- Holds a laser's scan head in front of an optical plate, in line with the beam.
- Datum: x from the machine's centreline, z from the bench; y 0 is the head's rear face, back positive.
- Head: x -90 to -27, z 360 to 407, about 0.7 kg, centre of mass 33 mm in front of y 0. M4 threads at x -84 and -36, z 372 and 397.
- Beam: along y at x -69, z 377, in a tube of 16 mm that enters the head.
- Plate: top at z 340, front edge at y 6, M4 threads at x -78 and -40, y 20.
- The work lies 180 mm below the beam. The head must not shift in use; a constant offset can be set out.
- Indoors, 15 to 30 °C. 200 a year.

Stiffness matters here, not strength, so I choose steel, three times as stiff as aluminium for the same thickness. An angle of 3 mm sheet, laser cut, folded once and zinc plated, is enough.

The head's moment is 7 N x 33 mm = 231 N mm. Over the 41 mm from foot to head's middle, an upright 65 mm wide turns by 231 x 41 / (210,000 x 146) = 0.0003 rad. That is 0.05 mm at the work, and it is constant, so it can be set out.

The foot runs back 28 mm. Its flat part begins at y 6, right at the plate's edge, so all of it bears. The holes are 4.5 mm for M4, which leaves a little play to bring the head onto the beam before tightening. A hole of 16.3 mm lets the beam's tube through.

CAD program (build123d, mm):

```python
"""Focus bracket."""

from build123d import *

SHEET = 1.5
OPTICS_Z = 332
OPTICS_T = 8
OPTICS_TOP = OPTICS_Z + OPTICS_T
LENS_X = -57
LENS_Y = 90
BEAM_Z = 377
MIRROR_GAP = 12
BEAM_X = LENS_X - MIRROR_GAP
SCAN_X = (-90, -27)
SCAN_HALF = 30
SCAN_Z = (360, BEAM_Z + SCAN_HALF)
TUBE_D = 16
FOCUS_T, FOCUS_SCREWS, FOCUS_FEET = 3, [(x, z) for x in (-84, -36) for z in (372, 397)], [(-78, 140), (-40, 140)]
CLEAR = {2: 2.4, 3: 3.4, 4: 4.5, 5: 5.5}
UP = (0, 0, 1)
DOWN = (0, 0, -1)
BACK = (0, 1, 0)
CUT = Mode.SUBTRACT
ON = (Align.CENTER, Align.CENTER, Align.MIN)


def block(x, y, z, mode=Mode.ADD):
    with Locations((sum(x) / 2, sum(y) / 2, sum(z) / 2)):
        Box(abs(x[1] - x[0]), abs(y[1] - y[0]), abs(z[1] - z[0]), mode=mode)


def rod(d, length, points, way, mode=Mode.ADD):
    with Locations(*[Plane(p, z_dir=way) for p in points]):
        Cylinder(d / 2, length, align=ON, mode=mode)


def drill(d, depth, points, way):
    rod(d, depth, points, way, CUT)


def flange(a, b, out, up, height, t=SHEET):
    """A square bend of inner radius t and its leg. a to b: where the bend begins, on the sheet's outer face."""
    plane = Plane(a, x_dir=out, z_dir=Vector(out).cross(Vector(up)))
    with BuildSketch(mode=Mode.PRIVATE) as section:
        with BuildLine():
            RadiusArc((0, 0), (2 * t, 2 * t), -2 * t)
            Polyline((2 * t, 2 * t), (2 * t, height), (t, height), (t, 2 * t))
            RadiusArc((t, 2 * t), (0, t), t)
            Line((0, t), (0, 0))
        make_face()
    extrude(plane * section.sketch, (Vector(b) - Vector(a)).length, dir=(Vector(b) - Vector(a)).normalized())


FOCUS_Y = LENS_Y + SCAN_HALF

t, (left, right) = FOCUS_T, (SCAN_X[0] - 2, SCAN_X[1])
with BuildPart() as part:
    block((left, right), (0, t), (OPTICS_TOP + 2 * t, SCAN_Z[1] + 2))
    flange((left, 0, OPTICS_TOP + 2 * t), (right, 0, OPTICS_TOP + 2 * t), DOWN, BACK, 28, t)
    drill(CLEAR[4], t, [(x, 0, z) for x, z in FOCUS_SCREWS], BACK)
    drill(TUBE_D + 0.3, t, [(BEAM_X, 0, BEAM_Z)], BACK)
    drill(CLEAR[4], t, [(x, y - FOCUS_Y, OPTICS_TOP) for x, y in FOCUS_FEET], UP)

result = part.part
```
